Design the cam that lowers and lifts the weights of a hardness tester, once per turn, at 3 rpm. It sits on a gear motor's 6 mm shaft, which ends 21 mm from the motor's face and has a flat 2.5 mm off its axis from 9 mm outward; a lever's flat, polished steel face, 7 to 17 mm from the motor, bears on it from below with 17 N, and with the weights up falls by 6° away from the lever's pivot. That face must come at least 1.2 mm nearer to the shaft in half a turn and go back in the other half, and between 0.55 and 0.65 mm of that way, where the diamond lands, it may move at no more than 0.042 mm/s. Two inductive sensors, level with the shaft and 11.5 mm to either side of it, need a 5 mm steel pin to detect, on the pivot's side while the weights are up; 400 cams a year.

A plain eccentric with this fall would land too fast: 0.6 mm x 0.314 rad/s is 0.19 mm/s. So the fall is split. A 40° ramp drops 0.48 mm, a slow stretch adds 0.23 mm over the half turn, and a last 40° ramp drops 0.62 mm, 1.33 mm in all. Between the ramps the speed peaks at 0.115 x 0.314 = 0.036 mm/s, and the fall there runs from 0.51 to 0.68 mm, which covers the landing. The other half turn mirrors this.

The cam is 42CrMo4: hub and bore turned, track milled, then nitrided and polished, as it slides on steel. Its largest radius is 17 mm and its track 9 mm wide. A 16 mm hub takes an M4 set screw onto the shaft's flat. The sensors' pin is pressed in at 11.5 mm radius, inside the track.

The model, in OpenSCAD:

```openscad
// Loading cam. It lowers the weights quickly, lands them slowly, and drops the lever clear; z = 0 on its face toward the motor, 7 mm from the motor's own face; with the weights up, +y is toward the lever and +x toward the lever's pivot.

$fn = 96;

TAPPET_SLOPE = 6;
CAM_R = 17;
CAM_W = 9;
CAM_X = -5;
CAM_HUB = [16, 17];
TRIGGER_D = 5;
TRIGGER_R = 11.5;
CAM_APPROACH = 0.48;
CAM_CREEP = 0.23;
CAM_RELEASE = 0.62;
CAM_RAMP = 40;
MOTOR_SHAFT = 6;
CAM_LOCK = 7.5;
GRIP = 0.02;  // a press fit's interference
eps = 0.01;

module drill(d, depth) {
    translate([0, 0, -eps]) cylinder(d = d, h = depth + 2 * eps);
}

// Holes that a dowel or bush is pressed into.
module ream(d, depth) {
    drill(d - GRIP, depth);
}

// A hub along z, through a face to its end, with an eased root.
module hub(d, end, face) {
    ease = 0.5;
    rotate_extrude()
        polygon([
            [0, 0], [d / 2 + ease, 0], [d / 2 + ease, face],
            [d / 2, face + ease], [d / 2, end], [0, end]
        ]);
}

// How far a cycloidal ramp has fallen, as a share of its fall.
function ramp(turn, start) =
    let (share = min(max((turn - start) / CAM_RAMP, 0), 1))
    share - sin(360 * share) / (2 * PI);

// From the cam's axis to the tappet: a slight eccentric, with a cycloidal ramp at each end of the half turn.
function cam_reach(angle) =
    let (turn = min(abs(angle), 360 - abs(angle)))
    CAM_R - CAM_CREEP * (1 - cos(turn)) / 2
        - CAM_APPROACH * ramp(turn, 0)
        - CAM_RELEASE * ramp(turn, 180 - CAM_RAMP);

// The point of the cam that the tappet's flat face touches.
function cam_touch(angle) =
    let (
        a = 90 - TAPPET_SLOPE + angle,
        reach = cam_reach(angle),
        slide = (cam_reach(angle + 0.5) - cam_reach(angle - 0.5)) * 180 / PI
    )
    [reach * cos(a) - slide * sin(a), reach * sin(a) + slide * cos(a)];

module cam_outline() {
    polygon([for (a = [0:359]) cam_touch(a)]);
}

difference() {
    union() {
        linear_extrude(CAM_W) cam_outline();
        hub(CAM_HUB[0], CAM_HUB[1], CAM_W);
    }
    drill(MOTOR_SHAFT, CAM_HUB[1]);
    translate([0, 0, CAM_LOCK - CAM_X]) rotate([90, 0, 0]) drill(4, CAM_HUB[0] / 2);
    translate([TRIGGER_R, 0, 0]) ream(TRIGGER_D, CAM_W);
}
```
